The lead screw of a bench heat-sealing press pushes up against this part while it presses down on the plate: 320 N normally, 1,000 N if the motor stalls.

Datum: screw axis, y rearward, z=0 at the underside.

- Side plates: 148 mm apart, 4.5 mm holes at y=0 and ±50, z=6.
- Screw bearings: two, one from each face, 22 mm outside and 7 mm wide. That width includes a 1.5 mm flange, which stays outside.
- Guide rods: at (0, ±55), 8 mm ends with a 10 mm shoulder below and a nut above. They must stand parallel to the screw.
- Motor plate: under the rear, M4 screws at (±19, 55).
- Slot sensor: underneath at (-26, 36), M3 screws 19 mm apart in x.

One person carries the machine, which may weigh 12 kg, so weight counts. It sits inside the case, out of reach of spills. 1,000 a year.

Screw and rods must be parallel, so one slab holds all three. It is milled from 6061-T6 plate, and the bearing bore and both 8 mm rod seats are cut in one set-up. The part stays bare, as no spills reach it. Steel would add about 1.1 kg.

The bearings set the thickness. Each goes 5.5 mm into the bore, so 12 mm leaves 1 mm between them. The bore is 21.99 mm for a light press fit, but the push itself goes through the lower bearing's flange into the underside.

In a stall the slab is bent by 1,000 x 148 / 4 = 37,000 N mm. Across the bearing and rod holes 90 x 12 mm remains, so the stress is 37,000 / 2,160 = 17 MPa.

The 128 mm length leaves 5 mm of metal beyond each rod seat. Each end face has three M4 threads, 9 mm deep. Motor plate and sensor screw into threaded through holes.

The model, in FreeCAD:

```python
"""Bridge."""

import FreeCAD as App
import Part
from FreeCAD import Vector


def pair(x, about=(0, 0)):
    return [(about[0] - x, about[1]), (about[0] + x, about[1])]


RAIL_X = 66.5
BLOCK_H = 10
BLOCK_SEAT = 2.5
FRAME_X = RAIL_X + BLOCK_H - BLOCK_SEAT
BRIDGE_T = 12
BRIDGE_L = 128
BRIDGE_BOLTS = (-50, 0, 50)
END_TAP = 9
SENSOR_PITCH = 19
RODS = [(0, -55), (0, 55)]
ROD_SEAT = 8
BEARING_SEAT = 21.99
MOTOR_PLATE_BOLTS = pair(19, RODS[1])
FLAG_X = -26
HOME_Y = 36
PITCH = {3: 0.5, 4: 0.7, 5: 0.8, 6: 1}
CENTRE = [(0, 0)]


def bore(d, z0, z1, at=CENTRE):
    return [Part.makeCylinder(d / 2, z1 - z0, Vector(x, y, z0)) for x, y in at]


def block(w, l, z0, z1, r):
    box = Part.makeBox(w, l, z1 - z0, Vector(-w / 2, -l / 2, z0))
    corners = [e for e in box.Edges if e.BoundBox.ZLength > (z1 - z0) / 2]
    return box.makeFillet(r, corners)


def tap(d, depth, start, direction):
    """Blind threads from a face, drilled three pitches deeper."""
    return [
        Part.makeCylinder(d / 2, depth, start, direction),
        Part.makeCylinder((d - PITCH[d]) / 2, depth + 3 * PITCH[d], start, direction),
    ]


def tap_ends(ys, z):
    """M4 threads in both faces that meet the side plates."""
    holes = []
    for s in (-1, 1):
        for y in ys:
            holes += tap(4, END_TAP, Vector(s * FRAME_X, y, z), Vector(-s, 0, 0))
    return holes


def sensor_holes(*sensors):
    return [hole for at in sensors for hole in pair(SENSOR_PITCH / 2, at)]


plate = block(2 * FRAME_X, BRIDGE_L, 0, BRIDGE_T, r=2)
holes = bore(BEARING_SEAT, 0, BRIDGE_T)
holes += bore(ROD_SEAT, 0, BRIDGE_T, RODS)
holes += bore(4, 0, BRIDGE_T, MOTOR_PLATE_BOLTS)
holes += bore(3, 0, BRIDGE_T, sensor_holes((FLAG_X, HOME_Y)))
holes += tap_ends(BRIDGE_BOLTS, BRIDGE_T / 2)

for hole in holes:
    plate = plate.cut(hole)

result = plate.removeSplitter()
Part.show(result)
```
